A servo motor is bolted to the outside of a belt case whose floor is only 3.5 mm thick, and must slide 1.5 mm either way to tension the belt. Design the piece inside the case that takes its screws. Measure from the motor's axis at mid travel and from the floor's inner face. The pocket is 60 mm wide and 62.5 mm long in the sliding direction, with a boss of 4 mm radius centred 29.5 mm out on each side. Its corners, and those where the bosses meet the walls, have a radius of 4.5 mm. The motor has four M5 screws on a 70 mm circle. Its pulley, already fitted, has a 32 mm flange that must pass through. The belt's edge may run 9.5 mm above the floor. An M4 tension screw enters along the sliding direction, 4 mm above the floor. Belt pull reaches 265 N. The count is 360 a year.

The case's floor is too thin to hold M5 threads, so a loose steel plate acts as one nut for all four screws. S235 at 8 mm gives each thread 1.6 diameters, and leaves 1.5 mm below the belt's edge.

The plate is 59 mm square in a pocket of 60 x 62.5 mm. That guides it sideways and leaves 1.75 mm at each end, more than the travel. A notch in each side, 6 mm deep, passes the boss with 2 mm to spare.

The 36 mm hole lets the motor go in with its pulley on, 2 mm clear of the flange all round. From one edge an M4 thread runs 11.5 mm to that hole, at half the thickness, so the tension screw pulls the plate straight along the pocket.

The outline is laser cut, and the threads are tapped in a jig.

The model, in build123d:

```python
"""Motor plate. It takes the motor's screws, and the tension screw draws it toward -y, which tightens the belt."""

import math
from build123d import *

BELT_TAKE_UP = 1.5
PLATE_W, PLATE_T, PLATE_HOLE, PLATE_NOTCH_R = 59, 8, 36, 8
MOTOR_CIRCLE = 70
MOTOR_PITCH = MOTOR_CIRCLE / math.sqrt(2)
BELOW = (Align.CENTER, Align.CENTER, Align.MAX)


def square(pitch, y=0):
    """Four places on a square."""
    return [(a * pitch / 2, y + b * pitch / 2) for b in (1, -1) for a in (1, -1)]


def drilled(d, depth):
    """A hole down from the current places."""
    Cylinder(d / 2, depth, align=BELOW, mode=Mode.SUBTRACT)


def facing(x, y, z, way):
    """A place on a face whose outside lies that way."""
    return Plane((x, y, z), z_dir=way).location


FRONT = (0, -1, 0)


def motor_plate_outline():
    with BuildSketch() as outline:
        RectangleRounded(PLATE_W, PLATE_W, (PLATE_W - MOTOR_PITCH) / 2)
        with Locations(*[(side * (PLATE_W / 2 + 2), 0) for side in (1, -1)]):
            SlotCenterToCenter(4 * BELT_TAKE_UP, 2 * PLATE_NOTCH_R, rotation=90, mode=Mode.SUBTRACT)
        Circle(PLATE_HOLE / 2, mode=Mode.SUBTRACT)
    return outline.sketch


with BuildPart() as plate:
    extrude(motor_plate_outline(), PLATE_T)
    with Locations(*[(x, y, PLATE_T) for x, y in square(MOTOR_PITCH)]):
        drilled(5, PLATE_T)
    with Locations(facing(0, -PLATE_W / 2, PLATE_T / 2, FRONT)):
        drilled(4, PLATE_W / 2)

result = plate.part
```
